This ring joins a gear's output to a robot link and measures the torque between them with strain gauges, which should read 200 to 300 microstrain at 140 N m. A collision brings 395 N m, and the loaded arm's weight tilts the ring with about 127 N m besides.

Datum is the gear's end face; plus is toward the link.
- Gear: Ø85, with 16 M4 threads on a 77 mm circle and a Ø70 bore that the ring may enter by 1.5 mm
- Link: a Ø54 pilot, its face at 16 mm behind a 0.15 mm diamond-coated friction shim, eight M6 screws on a 41 mm circle and a Ø3 dowel. Round the pilot a Ø92 cup is free up to 13.5 mm.
- Cable tube: Ø24.98, pressed in from the gear side up to 10.5 mm, with a 0.3 mm liner collar before it. Cables need Ø22.
- Gauge socket: a Ø2.9 peg, 38 mm off the axis

It runs beside grease. A 0.8 mm rubber membrane behind it, bonded to its hub and squeezed under its rim, keeps that off the gauges. 4,000 a year.

Torque should bend something thin, while tilt should meet something deep. Between hub and rim I leave eight spokes, 2.9 mm wide and 9.5 mm deep, from radius 27.5 to 33.5 mm. Edgewise they have 3.3 times the section modulus.

At 140 N m each takes 140,000 / (8 × 30.5) = 574 N. The gauge sits 1.3 mm from mid-spoke, so it sees 574 × 1.3 / 13.3 = 56 MPa, or 270 microstrain. In a collision with tilt I estimate up to 570 MPa, still to be tested. 42CrMo4 bar, sold quenched and tempered, yields at 650, so it needs no further hardening. Corners of 1.1 mm radius ease the roots.

I turn the ring, mill the windows and nickel plate it. The rim is 8 mm thick. With 4 mm screw heads that leaves 1.5 mm in the link's cup. The M6 holes are blind, so grease can't follow the screws. The tube's bore is 0.04 mm tight.

The model, in FreeCAD:

```python
"""Torque ring 25. Thin spokes between hub and rim bend under the joint's torque, and stand edgewise to its tilting moment.
The gear's end face, the brief's datum, lies at z = 46."""

import math
import FreeCAD as App
import Part
from FreeCAD import Vector

LEAD_IN = 0.5
SLIP, LINK_SLIP = 0.03, 0.08  # play on the diameter of a pilot: inside a drive, and in a link
GRIP = 0.04  # interference of a cable tube in its torque ring
TUBE_PLAY = 0.02
PITCH = {2.5: 0.45, 3: 0.5, 4: 0.7, 5: 0.8, 6: 1.0, 12: 1.0, 25: 1.5}  # M12 x 1 and M25 x 1.5 are fine threads
CLEARANCE = {2.5: 2.9, 3: 3.4, 4: 4.5, 5: 5.5, 6: 6.6, 8: 9}
DRILL_ANGLE = 140
DOWEL_TIGHT = 2.97  # ISO 2338, the hole that keeps it
DOWEL_LENGTH = 8


def evenly(count, start=0.0):
    return [(k + start) * 360 / count for k in range(count)]


# z runs along the drive's axis toward the output, from the seat in the link that holds it.
BRIM = 3  # flange of the flexspline
LINER = 0.3  # PTFE sleeve in the cable tube
PILOT = 1.5
SPOKE_ROOT = 1.1  # radius in the corners of the torque ring's windows
SHIM = 0.15  # friction shim between hub and link
GAUGE_PEG = 3

screw, spline_circle = 4, 77
race, spline = 17, 13
flange, plate = 8, 4
tube_d, cable_bore, tube_seat = 25, 22, 12
ring_d, hub_d, ring_height, ring_t = 85, 54, 16, 8
spokes = (8, 2.9, 27.5, 33.5)
link_circle, link_screw, link_dowel = 41, 6, 270

spline_pilot = spline_circle - screw - 3
gauge_r = spline_circle / 2 - 0.5
# forward of the seat
gear = flange + plate
race_face = gear + BRIM + race
spline_face = race_face + 1 + spline
ring_back = spline_face - PILOT
web_face = spline_face + ring_t
mate = spline_face + ring_height
ring_face = mate - SHIM
tube_front = spline_face - PILOT + tube_seat
spline_angles = evenly(16, 0.5)
link_angles = evenly(8, 0.5)


def polar(d, angles):
    return [(d / 2 * math.cos(math.radians(a)), d / 2 * math.sin(math.radians(a))) for a in angles]


def chamfered(points):
    """A half section (r, z); a third number breaks that corner."""
    out = []
    for before, point, after in zip([points[-1], *points], points, [*points[1:], points[0]]):
        if len(point) == 2:
            out.append(point)
            continue
        for other in (before, after):
            run = math.dist(point[:2], other[:2])
            out.append(tuple(p + (o - p) * point[2] / run for p, o in zip(point[:2], other[:2])))
    return out


def revolved(points):
    corners = [Vector(r, 0, z) for r, z in chamfered(points)]
    half_section = Part.Face(Part.makePolygon(corners + corners[:1]))
    return half_section.revolve(Vector(0, 0, 0), Vector(0, 0, 1), 360)


def drilled(kind, d, depth):
    """Diameter and full depth of the drill that goes first."""
    if kind == "tap":
        return round(d - PITCH[d], 2), depth + 3 * PITCH[d]
    return round(d - 0.2, 1), depth + 1


def holes(kind, d, depth, z, spots):
    """Tools for holes that go down from z."""
    outline = [(0, 0.2), (d / 2, 0.2), (d / 2, -depth)]
    if kind in ("tap", "ream"):
        drill_d, drill_depth = drilled(kind, d, depth)
        outline += [(drill_d / 2, -depth), (drill_d / 2, -drill_depth),
                    (0, -drill_depth - drill_d / 2 / math.tan(math.radians(DRILL_ANGLE / 2)))]
    else:
        outline += [(0, -depth)]
    tool = revolved(outline)
    return [tool.translated(Vector(x, y, z)) for x, y in spots]


def torque_ring_profile():
    pilot, tube, fit, bore = (spline_pilot - SLIP) / 2, (tube_d - TUBE_PLAY - GRIP) / 2, (hub_d - LINK_SLIP) / 2, cable_bore / 2
    return [(tube, ring_back, 0.3), (pilot, ring_back, 0.2), (pilot, spline_face),
            (ring_d / 2, spline_face, 0.3), (ring_d / 2, web_face, 0.3), (fit, web_face),
            (fit, ring_face, LEAD_IN), (bore, ring_face, LEAD_IN),
            (bore, tube_front + LINER), (tube, tube_front + LINER)]


def torque_ring_holes():
    return (holes("through", CLEARANCE[screw], ring_t + 1, web_face, polar(spline_circle, spline_angles))
            + holes("tap", link_screw, 1.6 * link_screw + 2, ring_face, polar(link_circle, link_angles))
            + holes("ream", DOWEL_TIGHT, DOWEL_LENGTH / 2, ring_face, polar(link_circle, [link_dowel]))
            + holes("flat", GAUGE_PEG, GAUGE_PEG, web_face, [(gauge_r, 0)]))


def ring_windows():
    """The openings between the spokes; the first lies on +X."""
    count, width, inner, outer = spokes
    z, height = ring_back - 1, web_face - ring_back + 2

    def corner(r, side):
        a = side * (math.pi / count - math.asin(width / 2 / r))
        return Vector(r * math.cos(a), r * math.sin(a), z)

    a, b, c, d = corner(inner, -1), corner(outer, -1), corner(outer, 1), corner(inner, 1)
    outline = Part.Wire([
        Part.LineSegment(a, b).toShape(),
        Part.Arc(b, Vector(outer, 0, z), c).toShape(),
        Part.LineSegment(c, d).toShape(),
        Part.Arc(d, Vector(inner, 0, z), a).toShape(),
    ])
    window = Part.Face(outline).extrude(Vector(0, 0, height))
    window = window.makeFillet(SPOKE_ROOT, [e for e in window.Edges if e.BoundBox.ZLength > height / 2])
    return [window.rotated(Vector(0, 0, 0), Vector(0, 0, 1), angle) for angle in evenly(count)]


ring = revolved(torque_ring_profile())
ring = ring.cut(ring_windows())
ring = ring.cut(torque_ring_holes())

result = ring
Part.show(result)
```
